Low in each side wall of an air shower, a removable panel lets 350 m³/h back to the blower and carries on its back, in four rails that are made apart and welded on, a washable pre-filter of 595 x 295 mm with a 12 mm rim and its middle 233 mm above the chamber's floor. The panel lies flush in a rebate 760 mm wide and 16 deep, between the floor and the next panel's edge 544 mm up, and squeezes a 3 mm foam tape on the rebate's bottom to 2; measured from the rebate's middle and the floor, captive M5 thumb screws with 9 mm retaining clips sit at ±361 mm, 63 and 483 up, each in a threaded spacer 14.8 mm high on which it draws the panel down, two 6 mm hanging pins at ±325, 524 up, and an M18 light-beam sensor looks through at the middle, 450 up. It comes off monthly without tools, is wiped with isopropanol, bears about 30 N of suction, and is needed 600 times a year.

Once a month someone takes this panel off by hand, so it must find its place again easily. It is a shallow pan of 1.2 mm stainless 304, laser-cut and folded back on four sides; isopropanol doesn't harm it, and the folds keep the perforated face flat.

At 756 x 540 mm it has 2 mm of gap all round. The sides are 14 mm deep, which leaves the foam its 2 mm in the 16 mm rebate. The 8 mm screw holes let each M5 screw float by 1.5 mm, yet hold back its 9 mm clip. Two 6.5 mm holes take the hanging pins, and a 22 mm hole clears the beam.

The grille has 112 slots of 45 x 8 mm over a field of 507 x 268 mm, inside the 571 x 271 mm that the pre-filter's rim leaves open. Their 0.0388 m² pass the air at 0.097 / 0.0388 = 2.5 m/s, which costs only a few pascals.

The model, in build123d:

```python
"""Return panel. The origin is the middle of its front face, 272 mm above the chamber's floor; y points up and z into the chamber.
The heights among the constants count from the ground, 47 mm below that floor."""

from itertools import pairwise
from math import atan2, tan
from build123d import *

HEIGHT = 2100
SHEET = 1.2
CORNER_GAP = 0.2  # between the sides of a folded pan
ROOF_H = 115
FLOOR_Z = 47
ROOF_Z = HEIGHT - ROOF_H
OPENING_Y = 380
REBATE = 16
SEAMS = (FLOOR_Z + 1, 590, 1626, ROOF_Z - 1)
PANEL_GAP = 2
PANEL_W = 2 * (OPENING_Y - PANEL_GAP)
PANEL_SCREW_Y, SEAM_SCREW_INSET, PANEL_HOLE = 361, 18, 8  # each screw floats 1.5 all round
PILOT_Y = 325
PILOT_Z = 571
PILOT_HOLE = 6.5
PANEL_SCREW_Z = ((110, 530), (650, 955, 1260, 1565), (1690, 1920))
FOAM_T = (3, 6, 3)
FOAM_SQUEEZE = 1 / 3
GRILLE_Z, SLOT_L, SLOT_W, SLOT_PITCH, SLOTS = 280, 45, 8, (66, 20), (8, 14)
BEAM_Z = FLOOR_Z + 450
SENSOR_WINDOW_D = 22
UP = (Align.CENTER, Align.CENTER, Align.MIN)


def grid(x_pitch, y_pitch, columns=2, rows=2):
    return [Pos((i - (columns - 1) / 2) * x_pitch, (j - (rows - 1) / 2) * y_pitch) for i in range(columns) for j in range(rows)]


def on(seats, spots):
    return [seat * spot for seat in (seats if isinstance(seats, list) else [seats]) for spot in spots]


PANEL_Z = [(low + high) / 2 for low, high in pairwise(SEAMS)]
PANEL_SCREWS = [[Pos(y, z - middle) for y in (-PANEL_SCREW_Y, PANEL_SCREW_Y) for z in heights] for middle, heights in zip(PANEL_Z, PANEL_SCREW_Z)]
PANEL_SCREWS[1] += grid(0, SEAMS[2] - SEAMS[1] - 2 * SEAM_SCREW_INSET, 1)  # the next panel up has two more, at its top and bottom edges; this one has not
PILOT_PINS = grid(2 * PILOT_Y, 0, 2, 1)
PANEL_PILOTS = on(Pos(0, PILOT_Z - PANEL_Z[0]), PILOT_PINS)
GRILLE = Pos(0, GRILLE_Z - PANEL_Z[0])


def pierce(spots, d, reach=5):
    with Locations(*spots):
        Cylinder(d / 2, 2 * reach, mode=Mode.SUBTRACT)


def folded(points, t=SHEET, radii=None):
    """Section of a folded sheet: one face runs through the points, and the metal lies to their left."""
    path = [Vector(*point) for point in points]
    ways = [(b - a).normalized() for a, b in pairwise(path)]
    lefts = [Vector(-way.Y, way.X) for way in ways]
    with BuildSketch() as section:
        with BuildLine():
            for side in (0, t):
                start = path[0] + lefts[0] * side
                for k, corner in enumerate(path[1:-1]):
                    turn = atan2(ways[k].cross(ways[k + 1]).Z, ways[k].dot(ways[k + 1]))
                    reach = ((radii[k] if radii else t) + (t if turn > 0 else 0)) * tan(abs(turn) / 2)
                    into = corner - ways[k] * reach + lefts[k] * side
                    Line(start, into)
                    start = corner + ways[k + 1] * reach + lefts[k + 1] * side
                    TangentArc(into, start, tangent=ways[k])
                Line(start, path[-1] + lefts[-1] * side)
            for end in (0, -1):
                Line(path[end], path[end] + lefts[end] * t)
        make_face()
    return section.sketch


def channel(width, depth, t=SHEET, lip=0):
    points = [(-width / 2, depth), (-width / 2, 0), (width / 2, 0), (width / 2, depth)]
    return folded([(lip - width / 2, depth), *points, (width / 2 - lip, depth)] if lip else points, t)


def pan(length, width, depth, t=SHEET, lip=0):
    """A pan folded up on four sides, with relieved corners; the two sides along y may turn in as lips."""
    relief = 2 * t + 0.5
    with BuildPart() as part:
        extrude(Plane.YZ * channel(width, depth, t), amount=length / 2 - 2 * t, both=True)
        extrude(Plane.XZ * channel(length, depth, t, lip), amount=width / 2 - 2 * t, both=True)
        with Locations((0, 0, relief)):  # the sides run on to close the corners
            with Locations(*grid(0, width - t, 1)):
                Box(length - 2 * (t + CORNER_GAP), t, depth - relief, align=UP)
            with Locations(*grid(length - t, 0, 2, 1)):
                Box(t, width - 2 * (t + CORNER_GAP), depth - relief * (2 if lip else 1), align=UP)
    return part.part


def panel(level):
    depth = REBATE - FOAM_T[level] * (1 - FOAM_SQUEEZE)
    with BuildPart() as part:
        add(pan(PANEL_W, SEAMS[level + 1] - SEAMS[level] - PANEL_GAP, depth), rotation=(180, 0, 0))
        pierce(PANEL_SCREWS[level], PANEL_HOLE)
    return part.part


with BuildPart() as part:
    add(panel(0))
    with BuildSketch():
        with Locations(GRILLE), GridLocations(*SLOT_PITCH, *SLOTS):
            SlotOverall(SLOT_L, SLOT_W)
    extrude(amount=-SHEET, mode=Mode.SUBTRACT)
    pierce([Pos(0, BEAM_Z - PANEL_Z[0])], SENSOR_WINDOW_D)
    pierce(PANEL_PILOTS, PILOT_HOLE)

result = part.part
```
